In a hand pipette whose head turns under the grip, this tube is fixed to the head. The grip turns on it, and it holds the sprung ring that marks the end of the measured stroke.

Heights are from the flange of the neck that it is tightened on:
- Neck: flange 18 mm across, M16 × 1 thread from 1.6 to 7.5 mm.
- Stop ring: flange 14.7 mm across, its top held at 51.5 mm against 12 N; a 12.9 mm body continues upward to 57.5 mm. It must move 3 mm down. Its spring is 14.2 mm outside.
- Plastic grip: a rib 1.4 mm thick with an 18.25 mm bore at 3.5 mm carries 90 N lengthwise; a 20.2 mm bearing at 48 mm, where a 17.5 × 1.5 O-ring must give drag.
- Other parts come down to 55.5 mm.
- It is tightened with the grip already on, through a 17.5 mm opening above, then between two pegs in the grip, 15.2 mm apart, with their undersides at 75.2 mm.
- Steam, 121 °C. 3,000 a year.

Everything here is concentric, so the tube is turned from 6061-T6. Hard anodising gives the plastic grip a surface to turn on.

The outside is 20 mm, 0.1 mm a side inside the upper bearing. A groove 1.8 mm wide and 18 mm across takes the grip's rib. At 90 N the rib bears with about 1.7 MPa, low for plastic. The wall under this groove, over the M16 thread, is the thinnest at 1 mm. A second groove, 17.8 mm across, squeezes the O-ring's cord by 20%.

Inside, a 15 mm bore clears the spring. At the top a lip 3 mm high narrows it to 13.1 mm and catches the stop ring's flange by 0.8 mm a side. The lip's lower face, 51.5 mm from the seat, fixes the stop, so the grip's play does not reach the volume.

The grip covers the outside, so a slot 3 mm wide and 1.8 mm deep across the top takes a blade key. The stop ring stands 4.8 mm above the slot's floor and keeps a plain blade out, so the key is 17 mm wide with a notch 13.3 mm wide and 6 mm deep, which straddles the ring. Its blade is at most 20 mm long, on a shank under 15 mm across, so that it passes between the pegs and turns below them.

The model, in CadQuery:

```python
"""Barrel. Its lip sets the first stop. A blade key, notched to straddle the stop ring, through the handle's mouth, tightens it on the neck's flange."""

import cadquery as cq

BARREL_Z, BARREL_TOP, BARREL_D, BARREL_THREAD, BARREL_TAP = 102.5, 157, 20, 16, 10
LIP_H, LIP_BORE, SPRING_BORE, KEY_SLOT_W, KEY_SLOT_H = 3, 13.1, 15, 3, 1.8
RIB_Z, RIB_D, RIB_W, SWIVEL_RING_Z, SWIVEL_GROOVE_D, SWIVEL_GROOVE_W = 106, 18, 1.8, 150.5, 17.8, 2


def turned(profile):
    """A solid of revolution about z from (diameter, height) corners."""
    return (
        cq.Workplane("XZ")
        .polyline([(d / 2, z) for d, z in profile])
        .close()
        .revolve(360, (0, 0, 0), (0, 1, 0))
    )


def groove(z, width, floor, outside):
    """The corners of a groove whose middle is at z, upward."""
    return [(outside, z - width / 2), (floor, z - width / 2), (floor, z + width / 2), (outside, z + width / 2)]


outside = [(BARREL_D, BARREL_Z), *groove(RIB_Z, RIB_W, RIB_D, BARREL_D), *groove(SWIVEL_RING_Z, SWIVEL_GROOVE_W, SWIVEL_GROOVE_D, BARREL_D), (BARREL_D, BARREL_TOP)]
inside = [(LIP_BORE, BARREL_TOP), (LIP_BORE, BARREL_TOP - LIP_H), (SPRING_BORE, BARREL_TOP - LIP_H),
          (SPRING_BORE, BARREL_Z + BARREL_TAP), (BARREL_THREAD, BARREL_Z + BARREL_TAP), (BARREL_THREAD, BARREL_Z)]

key_slot = (
    cq.Workplane("XY", origin=(0, 0, BARREL_TOP - BARREL_Z - KEY_SLOT_H))
    .box(2 * BARREL_D, KEY_SLOT_W, KEY_SLOT_H, centered=(True, True, False))
)
barrel = turned([(d, z - BARREL_Z) for d, z in outside + inside]).cut(key_slot)

result = barrel
```
